I'd like the whole lifting and turning drive of our robot built and belted on the bench, then dropped into the outer link as a unit. Your part is the frame for it; 300 a year.

Origin on the elbow axis, x toward the spindle at x = 125. The link's inside is 53 mm wide, ends at x = 146.3 in 24 mm corners, and is free from x = 18. Its floor has M3 threads at (29.5, ±22) and (108, ±22), and 3 mm dowels, 4 mm proud, at (23, 22) and (115, −22).

Two rotary nuts, one from above and one from below, must share one axis. Each has a 28 mm body 16 mm long and a 40 mm flange with four M2.5 screws on a 33.5 mm circle. Two 36 mm square motors pass through at x = 47.1 (plate on top) and 85.7 (plate underneath). Each plate has M3 screws at ±5.5 and +13.45 mm from its motor, y = ±22, and slides to tension a belt to 24 N in each run.

Above, a circuit board stands on M3 pillars at x = 22.5 and 92, y = ±22. Leads need to rise along the sides near x = 69. An end stop can put 0.7 kN along the spindle.

The two nuts have to line up, so I bore one 28 mm hole right through a single block of 6061-T6, in the same set-up as the outline. At 34 mm high, it takes both 16 mm bodies with 2 mm between them.

Behind the spindle the block opens into a fork. The gap is 37 mm wide, which gives the motors 0.5 mm a side, and it ends 5 mm short of the bore. The two arms are 7 mm thick, and the screws for link, plates and board run in one line on each side, at y = ±22. The outside is 51 mm wide, 1 mm clear of the link's walls.

A round dowel hole at x = 115, close to the spindle, fixes the spindle's place. The other dowel, 92 mm behind, sits in a slot and only sets direction, so small errors in spacing don't matter.

Round chases at x = 69 let the leads past and leave 3 mm of arm. At the end stop, each of four M2.5 flange screws sees 700 / 4 = 175 N.

The model, in CadQuery:

```python
"""Spindle frame.

Heights count from the surface on which the robot stands: the frame's underside, on the link's floor, is at z = 145.
"""

import math
import cadquery as cq

LINK_2 = 125
PITCH = {2: 0.4, 2.5: 0.45, 3: 0.5, 4: 0.7, 5: 0.8, 12: 1}
CLEAR = {2: 2.4, 2.5: 2.9, 3: 3.4, 4: 4.5, 6: 6.6}
BREAK = 0.3
SLIP = 0.02
REAM_STOCK = 0.2
SLOT_PLAY = 0.6  # a dowel that only clocks a piece stands in a slot so much longer than wide


def polar(r, angle, x=0):
    return (x + r * math.cos(math.radians(angle)), r * math.sin(math.radians(angle)))


def ring(d, count, start=0, x=0):
    """A bolt circle."""
    return [polar(d / 2, start + 360 * k / count, x) for k in range(count)]


def both_sides(*spots):
    return [(x, side * y) for x, y in spots for side in (1, -1)]


def belt_centres(belt, small, large):
    """Centre distance of two 2 mm pulleys, all three by their teeth."""
    run = belt - (small + large) / 2
    return (run + math.sqrt(run**2 - 2 * ((large - small) / math.pi) ** 2)) / 2


NUT_RING_D = 28
NUT_SCREWS = ring(33.5, 4, 45)
STROKE_TEETH, ROLL_TEETH = (108, 24, 36), (77, 18, 54)  # belt, motor pulley, nut pulley
STROKE_X, ROLL_X = LINK_2 - belt_centres(*STROKE_TEETH), LINK_2 - belt_centres(*ROLL_TEETH)
FRAME_LOW, FRAME_TOP, FRAME_REAR, FRAME_FRONT, FRAME_W, FRAME_GAP, FRAME_WEB = 145, 179, 19, 145.5, 51, 37, 106
CHEEK_Y, CHASE_X = 22, 69
FRAME_SCREWS, FRAME_DOWELS = both_sides((29.5, CHEEK_Y), (108, CHEEK_Y)), [(23, CHEEK_Y), (115, -CHEEK_Y)]
FRAME_SLOT, FRAME_HOLE = FRAME_DOWELS  # the frame is located beside the spindle, and its rear slot points there
FRAME_SLOT_ANGLE = math.degrees(math.atan2(FRAME_HOLE[1] - FRAME_SLOT[1], FRAME_HOLE[0] - FRAME_SLOT[0]))
SLIDE_EAR = 22
SLIDE_SCREWS = both_sides((5.5, CHEEK_Y), (-5.5, CHEEK_Y))
WEDGE_R = 2.45
WEDGE_SCREWS = both_sides((SLIDE_EAR / 2 + WEDGE_R, CHEEK_Y))
DRIVE_X = 60.5
DRIVE_SCREWS = both_sides((-38, CHEEK_Y), (31.5, CHEEK_Y))
SPINDLE_AXIS = [(LINK_2, 0)]


def level(z):
    return cq.Workplane("XY", origin=(0, 0, z))


def bored(body, z, spots, d, depth):
    """Holes into the frame from its top or its underside."""
    inward = depth if z == FRAME_LOW else -depth
    return body.cut(level(z).pushPoints(spots).circle(d / 2).extrude(inward))


def tapped(body, z, spots, m, depth):
    """A thread at its major diameter; a blind one is drilled three pitches further."""
    body = bored(body, z, spots, m, depth)
    return bored(body, z, spots, m - PITCH[m], depth + 3 * PITCH[m])


def reamed(body, z, spots, d, depth):
    """A blind hole for a dowel; its drill goes a little further."""
    body = bored(body, z, spots, d, depth)
    return bored(body, z, spots, round(d - REAM_STOCK, 1), depth + 0.6)


def slotted(body, spot, angle, d, depth):
    """A slot in the underside that holds a dowel only across it, milled from a drilled hole."""
    width, mouth = d + SLIP, d + SLIP + 2 * BREAK
    outline = level(FRAME_LOW).pushPoints([spot])
    body = body.cut(outline.slot2D(SLOT_PLAY + width, width, angle).extrude(depth))
    outline = level(FRAME_LOW).pushPoints([spot])
    body = body.cut(outline.slot2D(SLOT_PLAY + mouth, mouth, angle).extrude(BREAK, taper=45))
    return bored(body, FRAME_LOW, [spot], d - REAM_STOCK, depth + 0.6)


def span(x0, x1, width, height):
    """A block from x0 to x1 on the middle line."""
    return level(FRAME_LOW).center((x0 + x1) / 2, 0).rect(x1 - x0, width).extrude(height)


def slide_screws(x):
    return [(x + dx, y) for dx, y in SLIDE_SCREWS + WEDGE_SCREWS]


FRAME_NUT_SCREWS = [(LINK_2 + x, y) for x, y in NUT_SCREWS]
STANDOFF_SPOTS = [(DRIVE_X + x, y) for x, y in DRIVE_SCREWS]


def make_spindle_frame():
    height = FRAME_TOP - FRAME_LOW
    frame = (
        span(FRAME_REAR, FRAME_FRONT, FRAME_W, height)
        .edges("|Z and <X").fillet(1)
        .edges("|Z and >X").fillet(24)
        .cut(span(0, FRAME_WEB, FRAME_GAP, height).edges("|Z").fillet(5.2))
    )
    # chases for the leads of the stroke drive and the roll brake
    frame = bored(frame, FRAME_LOW, both_sides((CHASE_X, FRAME_W / 2 + 1.5)), 11, height)
    frame = bored(frame, FRAME_TOP, SPINDLE_AXIS, NUT_RING_D, height)
    frame = (
        frame.edges("%CIRCLE")
        .filter(lambda e: abs(e.radius() - NUT_RING_D / 2) < 0.01)
        .chamfer(BREAK)
    )
    frame = bored(frame, FRAME_TOP, FRAME_SCREWS, CLEAR[3], height)
    frame = reamed(frame, FRAME_LOW, [FRAME_HOLE], 3, 5)
    frame = slotted(frame, FRAME_SLOT, FRAME_SLOT_ANGLE, 3, 5)
    frame = tapped(frame, FRAME_TOP, slide_screws(STROKE_X) + STANDOFF_SPOTS, 3, 6.8)
    frame = tapped(frame, FRAME_LOW, slide_screws(ROLL_X), 3, 6.8)
    for z in (FRAME_TOP, FRAME_LOW):
        frame = tapped(frame, z, FRAME_NUT_SCREWS, 2.5, 5.8)
    return frame


result = make_spindle_frame()
```
